This part holds the knee servo of a small biped and ties it to the shin. Datum: the SG90's output axis and back; x toward its long end, z along the output (mm).

- Servo: case x −6.2 to 16.8, 12.2 wide; tabs' underside at z 16, screw holes at x −8.7 and 19.3.
- Its lead, 3.3 × 1.1, leaves the short end at z 4.5, bends on a 3.3 radius and runs under the back to x 11.5.
- A cover plate closes the back at z −1.5, with screws at x −9.6 and 19.3 on the centre line.
- The shin's cross bar lies against one side, 7.2 from the axis, with screws at x −9.2, z 1.7 and 8.2. Its stops meet the part at x −12 and z 14.5.
- The same part serves both legs; the bar is on the opposite side in the other.
- The thigh's bar, 14.5 from the axis, swings past the short end.
- Torque: 0.15 N m. Screws: M2 × 5; in the servo's tabs, 2 × 7 self-tapping.
- Two a year.

A box round the servo lets the pocket take the torque. It is 35 × 14.4 × 16 mm, or 17.5 mm high with the pads under the tabs, printed in PLA with its back down so that the pocket's walls stand upright.

The short end stops at 12 mm, where the shin bar's stop is. The corner is then √(12² + 7.2²) = 14.0 mm from the axis, and the thigh's bar passes at 14.5 mm.

The lead shapes the inside. The pocket is 1.6 mm longer than the case, so case and lead go in together. A bay that reaches 1.7 mm out from the case, 0.9 mm into the pocket's end wall, gives the bend its room, with a 45° roof that prints unsupported. The box reaches 1.5 mm below the servo's back, and pads 1.5 mm high carry the tabs, so the lead can pass beneath.

Pilots for the shin bar are in both long sides, so one part fits either leg. All frame pilots are 1.6 mm and 4.2 mm deep. Each end also has four on a 7.5 mm square.

CAD program (CadQuery, mm):

```python
"""Knee box."""

import math

import cadquery as cq

SERVO_NEAR, SERVO_FAR, SERVO_W = 6.2, 16.8, 12.2
TAB_Z, TAB_T, TAB_OUT, TAB_HOLE_OUT = 16, 2.5, 4.5, 2.5
TAB_HOLES = (-SERVO_NEAR - TAB_HOLE_OUT, SERVO_FAR + TAB_HOLE_OUT)
LEAD_Z, LEAD_D = 4.5, 1.1       # the lead leaves the case's short end at the seam of its bottom cap, three cores side by side
TAB_SCREW_L = 7
PILOT = 1.6
PILOT_DEPTH = 4.2
FIT, LEAD_IN = 0.3, 0.3         # play in a pocket; chamfer at its mouth
BOX_NEAR, BOX_FAR, BOX_W = 12, 23, 14.4
HOLE_PITCH, HOLE_MID = 7.5, 8.2     # the square of four holes in each end, and its height over the servo's back
LEAD_ROOM, PAD_W = 1.5, 8           # pads under the tabs lift the servo, and its lead runs beneath it to a slot in the cover plate
LEAD_PASS, LEAD_BAY, LEAD_WAY = 1.6, 1.7, 4.2       # room beside the case as it goes in; depth of the bay at the lead's root; width of the bay
PLATE_HOLES = (-9.6, TAB_HOLES[1])
KNEE_SCREWS, KNEE_SCREW_OFF = (1.7, HOLE_MID), 9.2      # shin bar to knee box


def servo_housing(body):
    """The pocket of a leg servo whose back lies on the XY plane, and the pilots for its backplate."""
    middle, length = (SERVO_FAR - SERVO_NEAR) / 2, SERVO_NEAR + SERVO_FAR
    top = TAB_Z - LEAD_ROOM
    mouth_l, mouth_w = length + LEAD_PASS - 2 * LEAD_IN, SERVO_W + FIT
    flare = 2 * LEAD_IN * math.tan(math.radians(30))
    lead_in = (
        cq.Workplane("XY", origin=(middle, 0, top - LEAD_IN))
        .rect(mouth_l, mouth_w)
        .workplane(offset=LEAD_IN)
        .rect(mouth_l + flare, mouth_w + flare)
        .loft(ruled=True)
    )
    pads = (
        cq.Workplane("XY", origin=(middle, 0, top - LEAD_IN))
        .rect(length + 2 * TAB_OUT, PAD_W)
        .extrude(LEAD_ROOM + LEAD_IN)
    )
    pocket = (
        cq.Workplane("XY", origin=(middle, 0, -LEAD_ROOM))
        .rect(length + LEAD_PASS, SERVO_W + FIT)
        .extrude(TAB_Z + LEAD_ROOM)
    )
    end, roof = -SERVO_NEAR - LEAD_BAY, LEAD_Z + LEAD_D
    bay = (
        cq.Workplane("XZ")
        .polyline([(-SERVO_NEAR, -LEAD_ROOM), (end, -LEAD_ROOM), (end, roof), (-SERVO_NEAR, roof + LEAD_BAY)])
        .close()
        .extrude(LEAD_WAY / 2, both=True)
    )
    tab_pilots = (
        cq.Workplane("XY", origin=(0, 0, TAB_Z))
        .pushPoints([(x, 0) for x in TAB_HOLES])
        .circle(PILOT / 2)
        .extrude(-(TAB_SCREW_L - TAB_T + 1))
    )
    plate_pilots = (
        cq.Workplane("XY", origin=(0, 0, -LEAD_ROOM))
        .pushPoints([(x, 0) for x in PLATE_HOLES])
        .circle(PILOT / 2)
        .extrude(PILOT_DEPTH)
    )
    return body.cut(lead_in).union(pads).cut(pocket).cut(bay).cut(tab_pilots).cut(plate_pilots)


def make_servo_box():
    box = (
        cq.Workplane("XY", origin=((BOX_FAR - BOX_NEAR) / 2, 0, -LEAD_ROOM))
        .box(BOX_NEAR + BOX_FAR, BOX_W, TAB_Z, centered=(True, True, False))
        .edges("|Z")
        .fillet(0.5)
    )
    box = servo_housing(box)
    for x, way in ((-BOX_NEAR, 1), (BOX_FAR, -1)):
        box = box.cut(
            cq.Workplane("YZ", origin=(x, 0, HOLE_MID))
            .rarray(HOLE_PITCH, HOLE_PITCH, 2, 2)
            .circle(PILOT / 2)
            .extrude(way * PILOT_DEPTH)
        )
    return box


box = make_servo_box()
for side in (1, -1):        # pilots for the shin bar on both sides, so that it serves either leg
    box = box.cut(
        cq.Workplane("XZ", origin=(0, side * BOX_W / 2, 0))
        .pushPoints([(-KNEE_SCREW_OFF, z) for z in KNEE_SCREWS])
        .circle(PILOT / 2)
        .extrude(side * PILOT_DEPTH)
    )

result = box
```
